- Keeps a toothed belt on its pulley, and separates it from the belt on the next pulley.
- Pulley: 85.2 over the teeth and 32 wide. The belt is 30 wide, and its back stands 2.6 above the teeth.
- Pulleys and discs are stacked and clamped by six M6 screws on a 66 mm circle.
- On rollers, a 49.9 mm spigot passes through the disc. On the motor, a 36 mm end washer must sit inside it.
- A fixed cover lies 51 from the axis.
- The belt touches it lightly at 61 rpm, dry, indoors.
- 520 a year.

A flat ring does the whole job, so it is laser-cut from 3 mm S235, with no machining. Tumbling takes the burr off the edge that the belt may rub on, and blackening protects it without adding thickness to the stack.

The belt's back is at 85.2 + 2 × 2.6 = 90.4 mm. An outside diameter of 95 stands 2.3 above it and still passes the cover with 3.5 mm to spare.

The bore is 50.3. It slips over the roller's spigot, and the motor's end washer fits inside it, so one disc serves both places. Six 6.6 mm holes take the clamping screws.

The model, in FreeCAD:

```python
"""Pulley disc."""

import math
import FreeCAD as App
import Part
from FreeCAD import Vector

CLEAR = {4: 4.5, 5: 5.5, 6: 6.6, 8: 9, 10: 11, 12: 13.5, 14: 15.5, 16: 17.5}
PILOT_D = 50
RIB_D = 95
PULLEY_PCD = 66
PULLEY_SCREWS = 6
SIDE_DISC_T = 3
Z = Vector(0, 0, 1)


def rods(points, way, d, length):
    return [Part.makeCylinder(d / 2, length, p, way) for p in points]


def circle_of(pcd, count, z=0, first=45):
    return [Vector(pcd / 2 * math.cos(a), pcd / 2 * math.sin(a), z) for a in (math.radians(first + 360 * k / count) for k in range(count))]


def pulley_screws(z=0):
    return circle_of(PULLEY_PCD, PULLEY_SCREWS, z, 0)


disc = Part.makeCylinder(RIB_D / 2, SIDE_DISC_T)
disc = disc.cut(Part.makeCylinder(PILOT_D / 2 + 0.15, SIDE_DISC_T))
disc = disc.cut(rods(pulley_screws(), Z, CLEAR[6], SIDE_DISC_T))

result = disc
Part.show(result)
```
